Each end of a fuse cutout has a clamp for one bare conductor. This part lies between the copper terminal and the conductor, and passes 100 A. Positions count from the clamp bolt's axis.

- Terminal above: flat, 27 mm wide and 3 mm thick
- Bolt: M8 with an 8 mm square neck, galvanised, that reaches 5 mm below the terminal's top
- Conductors run along the terminal: 16 to 50 mm² centred 9 mm to one side, or 70 to 120 mm² (up to about 14 mm thick) 11.5 mm to the other. They must not slip out sideways.
- A loose keeper presses from below. A tab on it, 6 mm wide, stands 12.5 mm along from the bolt and needs an edge to bear on, so that the keeper can't turn.
- Rain, −40 to +60 °C
- Two per cutout, 60,000 a year

A thick conductor centred 11.5 mm out would touch the terminal just 2 mm inside its edge at 13.5 mm. The seat gives it a wider bearing: a flat middle, then ends that slope down by about 40° to 22.7 mm each side. The slope lies close beside the thickest conductor and keeps it from slipping out. The bends start just outside the terminal's edges, so the top still lies flat on the copper.

The part is stamped from 2 mm brass. With the terminal's 3 mm, that equals the 5 mm reach of the bolt's square neck. An 8.8 mm square hole fits over this neck, so the seat can't turn.

Along the conductor it is 24 mm long. Its edge stands 12 mm from the bolt, 0.5 mm from the keeper's tab, and holds the keeper straight. Tin protects both contact faces.

CAD program (FreeCAD, mm):

```python
"""Clamp seat."""

import math

import FreeCAD as App
import Part
from FreeCAD import Vector

SQUARE_HOLE = 8.8
CLAMP_T = 2
SEAT_W = 24
SEAT_PATH = [(-22, -7), (-15, -CLAMP_T / 2), (15, -CLAMP_T / 2), (22, -7)]


def strip(path, thickness, radius, width):
    """Flat stock bent along its middle line, with that inside radius.

    The path is (y, z), symmetric about y = 0, with a level middle and ends bent down.
    """
    (bend_y, bend_z), (end_y, end_z) = path[2:]
    angle = math.atan2(bend_z - end_z, end_y - bend_y)
    t = thickness / 2
    miter = t * math.tan(angle / 2)
    dy, dz = t * math.sin(angle), t * math.cos(angle)

    right = [
        (bend_y + miter, bend_z + t),
        (end_y + dy, end_z + dz),
        (end_y - dy, end_z - dz),
        (bend_y - miter, bend_z - t),
    ]
    left = [(-y, z) for y, z in reversed(right)]
    points = [Vector(-width / 2, y, z) for y, z in right + left]
    profile = Part.Face(Part.makePolygon(points + points[:1]))
    bar = profile.extrude(Vector(width, 0, 0))

    # Round both sides of the bends about the same axes
    for z, r in ((bend_z + t, radius + thickness), (bend_z - t, radius)):
        bends = [
            e for e in bar.Edges
            if abs(e.CenterOfMass.z - z) < 1e-4 and abs(e.Length - width) < 1e-4
        ]
        bar = bar.makeFillet(r, bends)
    return bar


seat = strip(SEAT_PATH, CLAMP_T, CLAMP_T, SEAT_W)
hole = Part.makeBox(
    SQUARE_HOLE, SQUARE_HOLE, CLAMP_T,
    Vector(-SQUARE_HOLE / 2, -SQUARE_HOLE / 2, -CLAMP_T),
)
seat = seat.cut(hole)

result = seat
Part.show(result)
```
